Harvest trolleys leave the path and roll along heating pipes on flanged rollers. Each cross axle runs under the frame and is held near both ends by one of these parts. Datum: the axle's centre.

- Axle: 20 mm round bar.
- Frame: a 50 mm square steel tube runs across the axle, its underside 76 mm up. Its inner side face is in line with this part's outer face.
- The roller turns 1 mm outside that face. A 28 mm support ring on the axle bears against the part.
- The top of the pipe is 44 mm below the axle; stay 10 mm above it.
- Load: 2,000 N upward, 40 mm outside the part's outer face, when a laden trolley rocks on two rollers, and 300 N sideways where the roller's flange meets the pipe.
- Wet floors, fertiliser.
- 480 a year.

With the tube's side in line with the part's face, a flat plate can lie against the tube and hang straight down. No bend is needed. It is laser-cut from 7.94 mm S235, tumbled, and coated after welding.

Bending across the plate's weak direction decides the thickness. The wheel load acts 44 mm outside the plate's middle, and the sideways push adds to it. Just above the axle the plate is 50 mm wide. If it took both alone, it would bear (2,000 x 44 + 300 x 74) / 525 = 210 MPa of the steel's 235. The axle runs through to the other hanger and takes a share.

The plate overlaps the tube by 40 mm, which gives welds along both sides. It widens from a rounded foot of 44 mm to 70 mm at the top, where the moment is largest. The hole is 20.3 mm, so the axle slides through both hangers before it is welded.

The part in CadQuery (millimetres):

```python
"""Axle hanger."""

import cadquery as cq

PLATE = 7.94

TUBE = 50
FRAME_Z = 160
BED_Z = FRAME_Z + TUBE
PIPE_Z = 84
PIPE_AXLE = 20


def make_axle_hanger():
    top = BED_Z - 10 - PIPE_Z
    return (
        cq.Workplane("XY")
        .polyline([(-22, -22), (22, -22), (35, top), (-35, top)])
        .close()
        .extrude(PLATE)
        .edges("|Z and <Y")
        .fillet(20)
        .edges("|Z and >Y")
        .fillet(3)
        .faces(">Z")
        .workplane(origin=(0, 0, 0))
        .hole(PIPE_AXLE + 0.3)
    )


result = make_axle_hanger()
```
